- Ends a short upright pipe on top of a refrigerant vessel, so that the suction line can be bolted on and taken off.
- Pipe: steel, 133 mm outside, 125 mm bore, welded to this part. Being rolled pipe, it varies a little in size.
- Sealing face: 61.5 mm above the vessel's crown, which later gets 20 mm of foam.
- The line's flange above is 220 mm across and 20 mm thick, with four 17.5 mm holes on a 184 mm circle, 45° off the vessel's axis. Between them lies a 1 mm gasket, 167 mm outside.
- Pressure: up to 16 bar; vapour near 2 °C; outdoors.
- Quantity: 240 a year.

Nuts under this flange would have to be held with a second spanner, low over the vessel, so I tap it and the bolts screw in from above. I make it 20 mm thick: that leaves 41.5 mm over the crown, 21.5 mm once the foam is on. An M16 × 40 bolt passes the upper flange and gasket, 21 mm, and finds 19 mm of thread, more than its own diameter.

At 16 bar over the 167 mm gasket the force is 35 kN, or 8.8 kN a bolt, which is light for M16.

The outside is 220 mm, like the flange above. The bore is 135.2 mm, 2.2 mm over the pipe; the pipe is tacked against one side and then welded. S235 plate welds readily. Outline and bore are cut by laser and the four holes tapped. It is painted with face and threads masked.

CAD program (OpenSCAD, mm):

```openscad
// Nozzle flange, drawn on its side: its axis is x, its sealing face is on x = 0, and the vessel lies toward +x.

$fn = 192;

PIPE_FLANGE_D = 220;
PIPE_FLANGE_T = 20;
PIPE_BOLT_CIRCLE = 184;
SUCTION_D = 133;
SLIP_PLAY = 2.2;

outside = PIPE_FLANGE_D;
inside = SUCTION_D + SLIP_PLAY;
length = PIPE_FLANGE_T;
bolt_count = 4;
bolt_d = 16;

// Places on a bolt circle; they straddle the centre lines.
module circle_of(d, count) {
    for (k = [0 : count - 1])
        rotate(180 / count + 360 * k / count)
            translate([d / 2, 0])
                children();
}

rotate([90, 0, 90])
    linear_extrude(height = length)
        difference() {
            circle(d = outside);
            circle(d = inside);
            circle_of(PIPE_BOLT_CIRCLE, bolt_count)
                circle(d = bolt_d);
        }
```
